Two of these carry the charging current, 0.45 A at 8.4 V, through the wall of a pool robot's dry chamber. The adaptor's plug has sockets for 2 mm round pins, 8 mm apart, and needs at least 6 mm of pin. Take the wall's outer face as datum. The wall is plastic, 6.8 mm thick on the pin's axis, its inner face sloping at 28 degrees, with a gland 4.45 mm across and 2.5 mm deep, flared to 5.05 mm at its mouth, for an O-ring of 2.5 mm bore and 1.2 mm cord; below it a funnel narrows from 2.8 mm to 1.98 mm over 0.7 mm, and a 1.98 mm hole goes on through.

Inside, a push-on socket for a 2 mm pin needs 5 mm. Outside, a cap closes 12 mm above the face. The pin must hold against the plug's push and pull, stay watertight at 0.15 bar, and keep a bright contact in chlorinated water. 60,000 a year.

One solid pin through the wall makes contact, seal and terminal at once. Its 2 mm stem stands 7 mm above the head for the plug; with the 1.2 mm head it ends 8.2 mm up, clear of the cap. Below the face it runs 13 mm, so 6.2 mm comes out inside on the axis. The inner face slopes, and takes 1.2 mm of that at the edge of a socket 4.5 mm across: sockets up to that width get their 5 mm. With 12 mm below the face, only 4.7 mm would be left at the shank's own edge where the wall is thickest, and the push-on socket would miss its 5 mm by at least 0.3 mm.

The 5.6 mm head covers the gland's 5.05 mm mouth, keeps the O-ring in and takes the plug's push. Under it a collar, 2.6 mm across and 2.4 mm long, gives the ring a smooth seat: the gap of 0.925 mm squeezes the 1.2 mm cord by 23%. The 2 mm shank is pressed into the 1.98 mm hole, but a moulded hole and a plated pin can vary by more than that 0.02 mm, so a smooth shank would have no sure hold against the plug's pull. A knurl of 12 straight ridges holds it, from 3.3 to 6.3 mm below the face and rolled up to 2.2 mm across: it bites 0.11 mm into each side of the hole, and still passes through the O-ring's 2.5 mm bore.

At 60,000 a year, turning this from 5.6 mm bar would waste most of the metal. C260 brass heads well cold, so the head is upset from 2.6 mm wire, the collar keeps the wire's diameter, and both ends are squeezed down to 2 mm. Gold over nickel keeps the contact bright.

CAD program (OpenSCAD, mm):

```openscad
// Charge pin.

$fn = 96;

contact_d = 2;
contact_head = [5.6, 1.2];    // diameter, height
contact_collar = [2.6, 2.4];  // diameter, height
contact_knurl = [-6.3, -3.3]; // below the O-ring's collar, in the wall's hole
knurl_d = 2.2;                // thinner than the O-ring's bore
knurl_ridges = 12;
port_pin = [7, 13];           // above the head, below it

tip_chamfer = 0.4;
head_chamfer = 0.3;
collar_taper = 0.7;

function polar(r, degrees) = [r * cos(degrees), r * sin(degrees)];

// A headed pin, whose head bears on z = 0.
module contact(above, below) {
    r = contact_d / 2;
    head_r = contact_head[0] / 2;
    head = contact_head[1];
    collar_r = contact_collar[0] / 2;
    collar = contact_collar[1];

    rotate_extrude()
        polygon([
            [0, -below],
            [r - tip_chamfer, -below],
            [r, -below + tip_chamfer],
            [r, -collar - collar_taper],
            [collar_r, -collar],
            [collar_r, 0],
            [head_r, 0],
            [head_r, head - head_chamfer],
            [head_r - head_chamfer, head],
            [r, head],
            [r, head + above - tip_chamfer],
            [r - tip_chamfer, head + above],
            [0, head + above]
        ]);
}

// Straight ridges that stand out of the shank and bite into the hole.
module knurl() {
    low = contact_knurl[0];
    high = contact_knurl[1];
    crest = knurl_d / 2;
    root = contact_d - knurl_d / 2;

    translate([0, 0, low])
        linear_extrude(high - low)
            polygon([
                for (k = [0 : 2 * knurl_ridges - 1])
                    polar(k % 2 == 0 ? crest : root, 180 * k / knurl_ridges)
            ]);
}

union() {
    contact(port_pin[0], port_pin[1]);
    knurl();
}
```
